Inside a servo actuator, one upright plate carries the release clutch in front, the gearmotor behind and the tail of a gear shaft. Places are (x, z) in mm, x from the output shaft's axis and z from the servo's lower edge.

- Clutch at (-9.32, 49.77): foot 38.6 across, pilot 20 across and 8 long, which also centres the motor's flange; M3 ear screws 23 either side.
- Motor flange, same axis: M3 screws at ±11, ±18.
- Shaft bearing 13 × 4 at (-9.32, 73.77), fitted from the front; the gears need this 24 mm spacing. Load 75 N.
- Four spacers at x -33.5 and 19.5, z 11 and 77: spigots 7 across, 1.2 long, M4 threads.
- Three 8 mm tubes pass at (-31, 62), (12, 62), (-9, 15).
- Coil wires pass near (-25, 23); cable clips on M3 at (11.5, 37) and (-35, 39).
- Case head rests on top at z 83, M3 at x -24 and 2. Case floor at z 1.5.
- Gearmotor 270 g. 400 a year.

Accuracy matters here more than strength. The clutch bore and the bearing seat set a gear centre distance, so both are milled from the front in one set-up, together with the spacer seats. 6061 plate suits this and keeps the weight down.

The plate is 6 mm thick. The clutch's 8 mm pilot then passes through and stands 2 mm proud to centre the motor flange. The same 6 mm leaves a 2 mm shoulder behind the 4 mm bearing, and takes M3 threads in the top edge for the case head.

The bearing needs no retainer. The clutch's foot, 38.6 mm across, overlaps the seat by 1.8 mm and keeps it in. Spacer screws are countersunk from behind, so the rear face stays flat. Two 13 mm windows have eased mouths on both faces, and the coil wires use the left one. The outline is 64 by 81 mm, 0.5 mm clear of the case floor.

CAD program (build123d, mm):

```python
"""Rear plate. The clutch's pilot passes through it and centres the motor's flange behind. The clutch also keeps the tail bearing in its seat.
Drawn lying down: x is as in the brief, y is the brief's height z, and z here runs from the rear face at 0 to the front face at 6."""

from math import cos, radians, sin, tan
from build123d import *

def polar(r, angle, about=(0, 0)):
    return (about[0] + r * cos(radians(angle)), about[1] + r * sin(radians(angle)))


def grid(xs, ys):
    return [(x, y) for x in xs for y in ys]


def circle_of(count, r, first=0, about=(0, 0)):
    return [polar(r, first + k * 360 / count, about) for k in range(count)]


LEAD_IN = 0.4
TAP_DRILL = {3: 2.5, 4: 3.3, 6.35: 5.5}
CLEAR = {3: 3.4, 4: 4.5, 6.35: 6.6}
SINK = {3: 6.72, 4: 8.96}  # countersinks for ISO 10642
M3_BLIND = (7, 9)
FINE = 0.5
COARSE = 0.8
CLUTCH_TEETH, IDLER_TEETH, PINION_TEETH, WHEEL_TEETH = 24, 72, 18, 72
IDLER_ANGLE, MOTOR_ANGLE = 105, 270
OUTPUT = (0, 39)
IDLER = polar(COARSE * (PINION_TEETH + WHEEL_TEETH) / 2, IDLER_ANGLE, OUTPUT)
MOTOR = polar(FINE * (CLUTCH_TEETH + IDLER_TEETH) / 2, MOTOR_ANGLE, IDLER)
TAIL_BEARING = (5, 13, 4, 7.6)
SHOULDER = 3  # a seat's shoulder is this much smaller across than its bearing
MOUNT_D = 36
SPIGOT_D = 7
SPIGOT_SEAT = 1.5
JOINING = [(-31, 62), (12, 62), (-9, 15)]
TUBE_D = 8
TUBE_PLAY = 0.1
HEAD_Z = 83
FRAME_X, FRAME_Z, FRAME_R = (-39, 25), 2, 3
FRONT_T = 6
REAR_T = 6
FRONT_Y = MOUNT_D + FRONT_T
SPACERS, SPACER_L = grid((-33.5, 19.5), (11, 77)), 34
REAR_Y = FRONT_Y + SPACER_L + REAR_T
HEAD_TOP_SCREWS = [(x, REAR_Y - REAR_T / 2) for x in (-24, 2)]
FRAME_WINDOWS, FRAME_WINDOW_D = [(-25, 23), (7, 21)], 13
EAR_AT = 23
MOTOR_FLANGE_HOLES = grid((-11, 11), (-18, 18))
GEARHEAD_PILOT = 20
GEARHEAD_HOLES = circle_of(4, 14, 45)
LEAD_CLIP = (11.5, 37)
WIRE_CLIP = (-35, 39)


def rounded(*corners):
    """A flat outline through corners (x, y) or (x, y, radius)."""
    face = Face(Wire.make_polygon([c[:2] for c in corners]))
    face = face if face.normal_at().Z > 0 else Face(Wire.make_polygon([c[:2] for c in corners[::-1]]))
    for x, y, r in (c for c in corners if len(c) == 3):
        face = face.fillet_2d(r, [face.vertices().sort_by_distance((x, y, 0))[0]])
    return face


def panel(xs, ys, r):
    return rounded((xs[0], ys[0], r), (xs[1], ys[0], r), (xs[1], ys[1], r), (xs[0], ys[1], r))


def above(z, places):
    return [Pos(x, y, z) for x, y in places]


def below(z, places):
    return [Pos(x, y, z) * Rot(180, 0, 0) for x, y in places]


def facing(point, normal):
    return Plane(point, z_dir=normal).location


def sink(mouths, d, depth, mouth=None, drilled=None):
    """Holes of diameter d from each mouth, with a 90 degree lead-in that opens to mouth. drilled: depth of the tap drill under a blind thread."""
    lead = (mouth - d) / 2 if mouth else 0
    wall = [(d / 2 + lead, 0), (d / 2, -lead), (d / 2, -depth)] if lead else [(d / 2, 0), (d / 2, -depth)]
    core = TAP_DRILL[d] / 2 if drilled else 0
    floor = [(core, -depth), (core, -drilled), (0, -drilled - core * tan(radians(31)))] if drilled else [(0, -depth)]
    cutter = Solid.revolve(Plane.XZ * Face(Wire.make_polygon([(0, 0), *wall, *floor])), 360, Axis.Z)
    add([place * cutter for place in mouths], mode=Mode.SUBTRACT)


def blind_thread(mouths, d, depths):
    sink(mouths, d, depths[0], drilled=depths[1])


def seat(mouths, d, depth):
    sink(mouths, d, depth, d + 2 * LEAD_IN)


def frame_outline(top):
    return panel(FRAME_X, (FRAME_Z, top), FRAME_R)


EARS = [(MOTOR[0] + side * EAR_AT, MOTOR[1]) for side in (-1, 1)]
MOTOR_SCREWS, FLANGE_SCREWS = ([(MOTOR[0] + x, MOTOR[1] + z) for x, z in holes] for holes in (GEARHEAD_HOLES, MOTOR_FLANGE_HOLES))
REAR_THREADS = [*EARS, *FLANGE_SCREWS, LEAD_CLIP, WIRE_CLIP]

_, outside, width, _ = TAIL_BEARING
with BuildPart() as plate:
    extrude(frame_outline(HEAD_Z), REAR_T)
    seat(above(REAR_T, [IDLER]), outside, width)
    sink(below(0, [IDLER]), outside - SHOULDER, REAR_T)
    seat(above(REAR_T, [MOTOR]), GEARHEAD_PILOT, REAR_T)
    seat(above(REAR_T, SPACERS), SPIGOT_D, SPIGOT_SEAT)
    sink(below(0, SPACERS), CLEAR[4], REAR_T, SINK[4])
    sink(below(0, REAR_THREADS), 3, REAR_T)
    seat(below(0, JOINING), TUBE_D + TUBE_PLAY, REAR_T)
    for mouths in (below(0, FRAME_WINDOWS), above(REAR_T, FRAME_WINDOWS)):
        seat(mouths, FRAME_WINDOW_D, REAR_T)
    blind_thread([facing((x, HEAD_Z, REAR_T / 2), (0, 1, 0)) for x, _ in HEAD_TOP_SCREWS], 3, M3_BLIND)

result = plate.part
```
